- A bright trim ring that finishes the hole in the middle of a phone clamp's face, round the nose of a nut.
- Datum: the nut's axis and the phone's back; depths run inward from there.
- Hole in the plastic face: 12.4 mm across.
- Nut's nose: 7.6 mm across, its end 1.9 mm deep. This is the only thing that the ring can be fixed to.
- A steel plate with an 8.1 mm hole lies 5.1 mm deep.
- Moving springs and shoes pass on both sides between depths 1.45 and 5.1, as near as 4.85 mm to the axis.
- It must never touch the phone, nor come loose through handling and drops.
- 200,000 a year, seen at close range.

The ring is looked at and touched, so it is turned from aluminium bar, bored and parted off in one set-up, then clear anodised.

It needs to look wide in front but be slim behind, where springs and shoes pass. So it has two diameters. The front flange is 12 mm across, 0.2 mm a side inside the plastic hole, and ends 1.25 mm deep, in front of the moving parts. Behind it a 9.2 mm sleeve passes between them with 0.25 mm to spare.

The sleeve's 7.575 mm bore presses onto the 7.6 mm nose, so there is no glue or screw. Its end stops on the steel plate, which sets the depth in assembly. The front face then lies 0.3 mm behind the phone's back.

The press has to be light: 0.08 mm would stress the sleeve to over 400 MPa, and 6061-T6 yields at about 275, so the sleeve would give way and its anodised skin could craze. The bore is therefore held to 7.575 ± 0.007 mm, measured after anodising, and the nut's designer is asked to hold the nose between 7.591 and 7.6 mm. That leaves 0.01 to 0.03 mm of press and some 200 MPa at most, and it still takes tens of newtons to pull off a ring that weighs a third of a gram.

From the rim the face slopes inward as a shallow cone to the bore. It catches the light and leads the eye to the nut.

CAD program (build123d, mm):

```python
"""Centre ring, about the nut's axis. z runs outward, toward the phone, whose back lies at z = CLAMP_T."""

from build123d import *

CLAMP_T = 10.5
SPLIT = 5.4
LANE = 3.8
RING_D = 12
NOSE_D = 7.6


def turned(*points):
    """A solid of revolution about z from (radius, height) corners."""
    with BuildPart() as solid:
        with BuildSketch(Plane.XZ):
            Polygon(*points, align=None)
        revolve()
    return solid.part


RING_FACE = CLAMP_T - 0.3
# The bore is held to 0.007 either way after anodising, on a nose of 7.591 to 7.6: more press would make the sleeve yield
RING_SLEEVE_D, RING_BORE, RING_BACK = 9.2, NOSE_D - 0.025, SPLIT + LANE + 0.05
RING_PROFILE = [(RING_BORE / 2, SPLIT), (RING_SLEEVE_D / 2, SPLIT), (RING_SLEEVE_D / 2, RING_BACK), (RING_D / 2, RING_BACK), (RING_D / 2, RING_FACE),
                (RING_D / 2 - 0.3, RING_FACE), (RING_BORE / 2, SPLIT + LANE)]

result = turned(*RING_PROFILE)
```
